The top of a carbon landing-gear leg, 16 mm outside and 14 mm inside, stands in a socket of 16.1 mm bore and 32 mm depth. An M4 x 12 bolt comes down through the socket's 3 mm roof and must draw the leg up against it. We need the end piece that gives the leg its thread and keeps its thin wall from being crushed at the socket's mouth. A crabbed landing bends each leg there with 39 N m, and a hard one pushes it upward with about 130 N. The leg has to come out again for repair. Quantity: 24 a year, and every gram counts.

The leg is crushed where the socket's rim presses on it, 32 mm down. The plug therefore has to reach past that point: it is 40 mm long and ends 8 mm below the mouth.

I turn it from 6061-T6. The spigot is 13.9 mm for a glue fit in the leg, and a 2 mm collar of 15.9 mm covers the carbon's end and still enters the socket. The upward load then goes through metal to the roof.

The bolt leaves 9 mm for thread after the roof, so the top 10 mm is solid and tapped M4. Below that an 11 mm bore leaves a wall of 1.45 mm, enough to back the carbon. It takes out almost 8 g and leaves a plug of about 9 g. A 0.5 mm chamfer leads it into the tube.

The model, in CadQuery:

```python
"""Post plug."""

import cadquery as cq

GLUE = 0.1  # play on the diameter of a bonded tube
LEAD_IN = 0.5
POST_D = 16
POST_BORE = 14
POST_PLUG_L, POST_PLUG_COLLAR, POST_PLUG_BORE, POST_PLUG_THREAD = 40, 2, 11, 10  # it fills the post past the mouth of its socket

plug = (
    cq.Workplane("XY")
    .circle((POST_BORE - GLUE) / 2)
    .extrude(-POST_PLUG_L)
    .union(cq.Workplane("XY").circle((POST_D - GLUE) / 2).extrude(-POST_PLUG_COLLAR))
    .faces("<Z")
    .edges()
    .chamfer(LEAD_IN)
    .faces("<Z")
    .workplane()
    .hole(POST_PLUG_BORE, POST_PLUG_L - POST_PLUG_THREAD)
    .faces(">Z")
    .workplane()
    .hole(2 * 2, POST_PLUG_L)
)

result = plug
```
